In an RF matching box, one end of a vacuum capacitor has to be earthed to the aluminium base plate.

- Datum: the capacitor's axis, which is level, and its flat end face.
- From that face stands an M12 x 1 stud, 7 mm long, with a thin nut, 15 mm across flats and 3 mm high.
- The base's top lies 60 mm below the axis. It has an M4 thread 32 mm out from the end face.
- A wall stands 51 mm out from the end face.
- A second capacitor lies 90 mm to the side.
- Current: 13.56 MHz from a 600 W generator. The path should be short and wide.
- Dry air from a fan. 12 a year.

At 13.56 MHz current runs only in the outer 0.02 mm of copper. Surface counts, not thickness, so a flat strip beats a round wire. I make it 26 mm wide, which surrounds the 15 mm nut with contact face and stays well clear of the second capacitor.

The sheet is 1 mm copper: stiff enough to keep its shape, soft enough to give a little if the capacitor sits slightly high. It also leaves 6 mm of the stud for the 3 mm nut.

The strip is cut flat and bent once into an L. The upright goes from the base to 13 mm above the axis, with a 12.5 mm hole for the stud. The foot reaches 40 mm out along the base, 11 mm short of the wall, with a 4.5 mm hole for the M4 screw. Pointing outwards, it reaches the thread directly.

The part in CadQuery (millimetres):

```python
"""Earth strap. The origin lies on the capacitor's axis, at its end face; z runs out along the axis, which is level, and y is up."""

import cadquery as cq

CLEAR = {3: 3.4, 4: 4.5, 5: 5.5, 6: 6.6, 8: 9, 10: 11}
STRAP_T = 1
CAPACITOR_RISE = 60
BUS_W = 26

strap = (
    cq.Workplane("YZ")
    .polyline([
        (-CAPACITOR_RISE, 40),
        (-CAPACITOR_RISE, 0),
        (BUS_W / 2, 0),
        (BUS_W / 2, STRAP_T),
        (STRAP_T - CAPACITOR_RISE, STRAP_T),
        (STRAP_T - CAPACITOR_RISE, 40),
    ])
    .close()
    .extrude(BUS_W / 2, both=True)
    .edges(cq.selectors.NearestToPointSelector((0, STRAP_T - CAPACITOR_RISE, STRAP_T)))
    .fillet(STRAP_T)
    .edges(cq.selectors.NearestToPointSelector((0, -CAPACITOR_RISE, 0)))
    .fillet(2 * STRAP_T)
)
strap = strap.cut(cq.Workplane("XY").circle(12.5 / 2).extrude(STRAP_T))
strap = strap.cut(
    cq.Workplane("XZ", origin=(0, STRAP_T - CAPACITOR_RISE, 32))
    .circle(CLEAR[4] / 2)
    .extrude(STRAP_T)
)

result = strap
```
